- Fences a group of connector windows, so that dust and splashes that enter there don't spread inside a robot joint.
- It lies between a circuit board and the cover's inner face, 2.9 mm apart.
- Datum: the joint's axis. The board's edge is at radius 48, the cover's side wall at 48.4.
- First group: windows from 112.9° to 161.2°, radius 39.6 to 46.
- Second group: windows from 192.5° to 232.1°, same radii.
- Beside the first group, the cover has a 3 mm lamp hole with a clear plug, at 110° and radius 37.5.
- The sockets in them stand on the board at radius 42.7 and are up to 4.25 mm wide and 8.25 mm long.
- The cover is taken off for service and must close again with six small screws.
- 2,000 a year, one for each group.

Both groups lie on the same radii, and the longer spans 48.3°. One curved frame with an opening of 49° therefore serves both, and the fitter can't mix up two kinds.

The opening is 6.5 mm wide, centred on radius 42.7, so it follows the windows and clears the sockets by 0.9 mm at their outer corners. The land round it is 2.1 mm. It can't be much wider, since it already reaches radius 48.05, at the board's edge.

With the lamp hole at 110°, an inner corner of the first group's frame would cover its edge by 0.55 mm. Cutting the foam back until it is just clear would thin the land there to 1.55 mm, and to about 1.1 mm with 0.45 mm to spare. I therefore ask the designers of the cover and the circuit board to move the hole and the lamp under it to 108°, at the same radius, which leaves them over 0.4 mm clear of the foam. The frame is drawn for that place and keeps its full land.

I use soft foam, 4 mm thick. In the 2.9 mm gap it is squeezed by 27.5%, which takes up unevenness without loading the small cover screws much.

The land is too narrow for a steel-rule die, so the frame is cut by laser. The opening's corners are rounded to 1.2 mm.

CAD program (OpenSCAD, mm):

```openscad
// Socket gasket.

$fn = 96;

BODY_D = 110;

SOCKET_R = 42.7;
WINDOW_CORNER = 1.2;
GASKET_T = 4;  // foam frames between cover and board, squeezed by about a quarter
GASKET_LAND = 2.1;
GASKET_SPAN = 49;
GASKET_OPENING = 6.5;

function polar(radius, angle) = [radius * cos(angle), radius * sin(angle)];

module opening() {
    offset(r = WINDOW_CORNER)
        offset(delta = -WINDOW_CORNER)
            intersection() {
                difference() {
                    circle(SOCKET_R + GASKET_OPENING / 2, $fn = 360);
                    circle(SOCKET_R - GASKET_OPENING / 2, $fn = 360);
                }
                polygon([
                    [0, 0],
                    polar(BODY_D, -GASKET_SPAN / 2),
                    polar(BODY_D, GASKET_SPAN / 2)
                ]);
            }
}

module make_gasket() {
    linear_extrude(GASKET_T)
        difference() {
            offset(r = GASKET_LAND) children();
            children();
        }
}

make_gasket() opening();
```
